- Joins a sheet-steel hand lever to a valve shaft; the lever must come off with one screw.
- Datum: shaft axis, and the valve's top face as height 0.
- Shaft: 13.92 mm, with two flats 9.92 mm apart from height 5 up to 32. The square shoulders at 5 carry this part.
- A fixed plate lies below, its top at 4; bolt heads and washers on it begin 27 mm from the axis.
- Lever: a channel 21 mm wide inside and 26 mm outside, lower edge at 8.5, underside of its top at 30. The joint to it is permanent.
- An M5 screw from one side, square to the flats, at height 17, must reach a pocket in the shaft.
- Torque 33 N·m both ways, without rattle.
- Indoors, damp; 10,000 a year.

Since the lever is sheet steel and the joint permanent, the hub is welded in, and S355 bar welds well. It is turned, broached and cross tapped, then painted together with the lever.

The body is 20.8 mm across, 0.1 mm clear of the channel on each side. A 33 mm collar, from height 5 to 8.5, makes a ledge under the channel's edges. The ledge stands out up to 3.5 mm on each side, room for a fillet weld.

The socket goes right through, so a broach can cut it: 14 mm round with flats 10 mm apart. With 20 mm of bearing length, the peak pressure on the flats is 33,000 / (2/3 × 4.88² × 20) = 104 MPa.

One M5 thread at height 17 takes the screw that removes the play and keeps the lever from lifting. The ends of the weld are the weak spot under full torque.

CAD program (OpenSCAD, mm):

```openscad
// Lever hub.

$fn = 96;

stem_size = 14;
stem_flats = 10;
lever_width = 26;
lever_thick = 2.5;
lever_top = 32.5;
lever_rim = 8.5;
screw_z = 17;
screw_d = 5;
hub_d = lever_width - 2 * lever_thick - 0.2;
hub_foot = 5;
hub_top = 25;
collar_d = 33;
hub_chamfer = 0.5;

module socket() {
    linear_extrude(lever_top)
        intersection() {
            circle(d = stem_size);
            square([2 * stem_size, stem_flats], center = true);
        }
}

module screw() {
    translate([0, 0, screw_z])
        rotate([90, 0, 0])
            cylinder(d = screw_d, h = hub_d);
}

module hub() {
    difference() {
        rotate_extrude()
            polygon([
                [0, hub_foot],
                [collar_d / 2 - hub_chamfer, hub_foot],
                [collar_d / 2, hub_foot + hub_chamfer],
                [collar_d / 2, lever_rim],
                [hub_d / 2, lever_rim],
                [hub_d / 2, hub_top - hub_chamfer],
                [hub_d / 2 - hub_chamfer, hub_top],
                [0, hub_top]
            ]);
        socket();
        screw();
    }
}

hub();
```
